- Passes a robot joint's torque, 200 N m at peak, from its gear to the next link. 6 a robot, 30 robots a year.
- Heights are from the joint line, positive toward the gear.
- Gear ring: steel, face at 6; a 24 mm pilot recess 2.5 deep, eight M5 threads on a 42 mm circle, from 22.5° in steps of 45°, and a 3 mm dowel on the same circle at 0°, standing out 3.5.
- Still parts: beyond a radius of 28 they begin at height 4.2.
- Link: a socket with a 92 mm H7 bore from 3.7 to its floor at −6.5. Twelve M4 screws come in radially at height 0, from 15° in steps of 30°, and reach 6.7 mm past the bore. A 3 mm keyway lies at 0°, open at the mouth and down to −3.
- A 12 mm cable tube is bonded through the middle.
- Greased gear behind, dry in front.

The torque crosses two screwed joints in one short disc, so it is the screws that choose the metal. Eight M5 at about 9 kN each and a friction of 0.15, since the gear's grease may creep in, hold 8 × 9,000 × 0.15 × 0.021 = 227 N m. Under each head that presses 9,000 / 33 mm² = 273 MPa, about where 6061 yields. 7075-T6 bears it easily, and also gives the radial M4 strong threads only 6.7 mm deep.

The part is turned, then drilled, reamed and tapped in a jig, and the slot for the gear's dowel is milled. Its rim is 0.02 mm a side under the socket and about 13 mm thick, so that the M4 threads end in solid metal. Inside the rim the disc is dished to 7 mm under the M5 heads.

A hub of 27.5 mm radius rises to the gear ring. Outside it the flange stops at 3.7 and clears the still parts by at least 0.5 mm. A 2 mm pilot centres it, so the gear's dowel only needs a radial slot. A second dowel, pressed into the rim, enters the keyway.

CAD program (CadQuery, mm):

```python
"""Large output flange."""

import math
import cadquery as cq

LAND = (-3.7, 3.7)  # the second is the height of the socket's mouth and of the rim's top
RADIAL, SCREW, SOCKET, SEAT, FLOOR = 12, (4, 10), 9, 5.7, -6.5
PIN = (3, 8)
PIN_Z = -0.8
PIN_IN = 4.5
OUTPUT_FACE, DISH = 6, -1
FIT, BOND = 0.02, 0.02  # play a side at pilots, keyways and spigots (whose sockets are bored H7), and in bonded seats
EDGE = 0.4  # lead-in chamfers
R = 55
RACE_R = 28
PILOT_R, OUT_R, OUT_BOLTS = 12, 21, 8
TUBE_R = 6
GEAR_SLOT = 4  # its depth
DOWEL_FLOAT = 0.5  # the gear dowel's play each way along its slot
PITCH = 0.7  # M4
CLEAR = 5.5  # M5


def eased(points):
    """An outline in which each corner that has a third number is chamfered by it."""
    out = []
    for k, (a, b, *chamfer_size) in enumerate(points):
        for other in (points[k - 1], points[(k + 1) % len(points)]) if chamfer_size else ():
            share = chamfer_size[0] / math.dist((a, b), other[:2])
            out.append((a + (other[0] - a) * share, b + (other[1] - b) * share))
        if not chamfer_size:
            out.append((a, b))
    return out


def radial_hole(z, d, depth, drill_d, drill_depth):
    """A tapped or reamed hole with its drilled end, going in from the socket's wall at +x."""
    tip = drill_depth + drill_d / 2 / math.tan(math.radians(59))
    return (
        cq.Workplane("XZ", origin=(R - SOCKET, 0, z))
        .polyline([(0, 0), (0, d / 2), (-depth, d / 2), (-depth, drill_d / 2), (-drill_depth, drill_d / 2), (-tip, 0)])
        .close()
        .revolve(360, (0, 0, 0), (1, 0, 0))
    )


screw_reach = SCREW[1] - (SOCKET - SEAT)  # how far a radial screw goes into its spigot
r = R - SOCKET - FIT
rim = r - screw_reach - 1.6 * SCREW[0]
outline = [
    (TUBE_R + BOND, DISH, 0.3),
    (rim, DISH),
    (rim, FLOOR, EDGE),
    (r, FLOOR, EDGE),
    (r, LAND[1], EDGE),
    (RACE_R - 0.5, LAND[1]),
    (RACE_R - 0.5, OUTPUT_FACE, 0.3),
    (PILOT_R - FIT, OUTPUT_FACE),
    (PILOT_R - FIT, OUTPUT_FACE + 2, EDGE),
    (TUBE_R + BOND, OUTPUT_FACE + 2, 0.3),
]

piece = cq.Workplane("XZ").polyline(eased(outline)).close().revolve(360, (0, 0, 0), (0, 1, 0))

# the gear dowel's slot
slot = (
    cq.Workplane("XY", origin=(OUT_R, 0, OUTPUT_FACE))
    .slot2D(2 * DOWEL_FLOAT + PIN[0] + FIT, PIN[0] + FIT)
    .extrude(-GEAR_SLOT)
)
piece = piece.cut(slot)

# the output bolts' clearance holes
bolt_holes = (
    cq.Workplane("XY", origin=(0, 0, OUTPUT_FACE))
    .polarArray(OUT_R, 180 / OUT_BOLTS, 360, OUT_BOLTS)
    .circle(CLEAR / 2)
    .extrude(-(OUTPUT_FACE - DISH + 0.5))
)
piece = piece.cut(bolt_holes)

# the radial screws' tapped holes
tap_depth = screw_reach + 1.1
screw_hole = radial_hole(0, SCREW[0], tap_depth, SCREW[0] - PITCH, tap_depth + 3 * PITCH)
for k in range(RADIAL):
    piece = piece.cut(screw_hole.rotate((0, 0, 0), (0, 0, 1), (180 + 360 * k) / RADIAL))

# the radial pin's reamed hole
piece = piece.cut(radial_hole(PIN_Z, PIN[0], PIN_IN, PIN[0] - 0.2, PIN_IN + 0.6))

result = piece
```
